The two plastic halves of a robot's hood meet in an upright seam at the tail, and their lower ends must be joined so that they stay flush. Their inner face there is an arc of 374 mm radius, with clear holes for M4 screws 26 mm either side of the seam and 24 mm above the deck, square to the arc. Two spacers with M4 threads rise 20 mm from the deck. They stand 42 mm either side of the seam's plane and 25 mm in front of the hood's inner face at the seam. A person who pushes the hood higher up loads this joint with about 25 N. Thirty a year are built by hand.

One piece that spans the seam makes the halves flush without adjustment, because both are drawn against the same curved edge. It is a flat plate of 6061, 104 mm wide, about 35 mm deep and 8 mm thick.

The rear edge has a radius of 373.9 mm, 0.1 less than the hood, so the shells pull up snugly and are not forced apart. Laser cutting gives that curve at no extra cost.

The thickness comes from the edge threads. Lying on the 20 mm spacers, an 8 mm plate has its middle exactly 24 mm above the deck, at the hood's holes, and leaves 2 mm above and below an M4. The threads are 11 mm deep and follow the arc's radius, 4 degrees off the seam, so a jig holds the plate for drilling. Two 4.5 mm holes take the screws into the spacers. The 25 N load is slight.

CAD program (CadQuery, mm):

```python
"""Hood foot. It joins the hood's halves at the bottom of their seam.

The origin lies in the seam's plane, level with the plate's underside (20 above the deck) and 363 in front of the hood's inner face at the seam; y points to the rear and z up.
"""

import math
import cadquery as cq

SIDES = (1, -1)
PITCH = {3: 0.5, 4: 0.7, 5: 0.8, 6: 1, 8: 1.25, 12: 1.75}
CLEAR = {3: 3.4, 4: 4.5, 5: 5.5, 6: 6.6, 8: 9}


def pairs(*points):
    return [(s * x, y) for x, y in points for s in SIDES]


HALF_L = 369
END_R = 380
WALL = 3
RIB_T = 8
RIB_PLAY = 0.1
SEAM_TURN = 4
FOOT_SPACERS, HOOD_FOOT = pairs((42, 338)), (104, 80)


def tap(body, plane, size, depth):
    """Blind tapped hole, drilled three pitches deeper than the thread."""
    core = round(size - PITCH[size] + 0.01, 1)
    return (
        body.copyWorkplane(cq.Workplane(plane))
        .pushPoints([(0, 0)])
        .cboreHole(core, size, depth, depth + 3 * PITCH[size])
    )


def tail_seam(side, inset, z):
    """A place on the tail's arc, beside the seam, whose z points out through the hood."""
    angle = math.radians(90 - side * SEAM_TURN)
    x, y = math.cos(angle), math.sin(angle)
    radius = END_R - inset
    return cq.Plane(
        origin=(radius * x, HALF_L - END_R + radius * y, z),
        xDir=(0, 0, 1),
        normal=(x, y, 0),
    )


inset = 2 * WALL + RIB_PLAY
half_w = HOOD_FOOT[0] / 2
front = FOOT_SPACERS[0][1] - 10
rear = HALF_L - END_R + math.sqrt((END_R - inset) ** 2 - half_w**2)

result = (
    cq.Workplane("XY")
    .moveTo(-half_w, front)
    .lineTo(half_w, front)
    .lineTo(half_w, rear)
    .threePointArc((0, HALF_L - inset), (-half_w, rear))
    .close()
    .extrude(RIB_T)
    .edges("|Z and <Y")
    .fillet(6)
    .faces(">Z")
    .workplane(origin=(0, 0, RIB_T))
    .pushPoints(FOOT_SPACERS)
    .hole(CLEAR[4])
)
for s in SIDES:
    result = tap(result, tail_seam(s, inset, RIB_T / 2), 4, 11)
```
